Flushing air enters a rock drill's turning shank between two rod seals whose lips face each other, and a ring must hold the seals apart and let the air through. It sits in a 42 mm bore round the 32 mm shank, and the seals stand 36 mm apart. From the front seal, a 12 mm air inlet in the bore is centred at 6 mm. The shank's 8 mm cross hole lies 27 mm from that seal when the rock pushes the shank back, up to 31 mm as it recoils, and 9 mm when it floats forward. Air comes at up to 12 bar, wet and with some oil. The shank turns at 250 rpm and hammers. Forty a year.

The ring is as long as the gap, 36 mm, and its ends keep both seals from creeping inward. The air presses them the other way, off the ring. The shank's hole covers 5 to 35 mm as it floats and recoils, so it always opens inside the ring, with 1 mm to spare at the rear.

Wet air rules out plain steel, which would rust beside the seals. Phosphor bronze doesn't, and it turns easily from tube.

The 35 mm bore leaves 1.5 mm round the shank. That gap has 158 mm² of area, more than the 100 mm² of the shank's two hole mouths, so it doesn't choke them. Outside, a groove 25 mm wide, from 1.5 to 26.5 mm off the front seal, lies under the inlet. It lets air run round to two 8 mm cross-drilled holes, so the ring can go in at any angle. The groove is only 2 mm deep, so it needs that width. With the holes a quarter turn from the inlet, the air has two ways of 50 mm², 100 mm² in all, as much as the shank's hole mouths. A groove 9 mm wide, just enough for the holes, would leave two ways of 18 mm², 36 mm² in all, about a third of the hole mouths, and throttle the flushing. The narrowest place is the inlet's mouth, where the air turns into the groove past 29 mm of rim, 2 mm high. That makes 58 mm², twice the 28 mm² of the bit's 6 mm hole, so little pressure is lost there. The wall left under the groove is 1.5 mm. The outside is 41.8 mm, a loose fit that pushes in by hand.

The model, in CadQuery:

```python
"""Lantern ring. Keeps the flushing seals apart and lets the air through to the shank."""

import cadquery as cq

SHANK_D = 32
LANTERN_L = 36

lantern = (
    cq.Workplane("XZ")
    .polyline([
        (SHANK_D / 2 + 1.5, 0),
        (20.9, 0),
        (20.9, 1.5),
        (19, 1.5),
        (19, 26.5),
        (20.9, 26.5),
        (20.9, LANTERN_L),
        (SHANK_D / 2 + 1.5, LANTERN_L),
    ])
    .close()
    .revolve(360, (0, 0), (0, 1))
)
bore = cq.Workplane("XZ").center(0, 6).circle(8 / 2).extrude(25, both=True)
lantern = lantern.cut(bore)

result = lantern
```
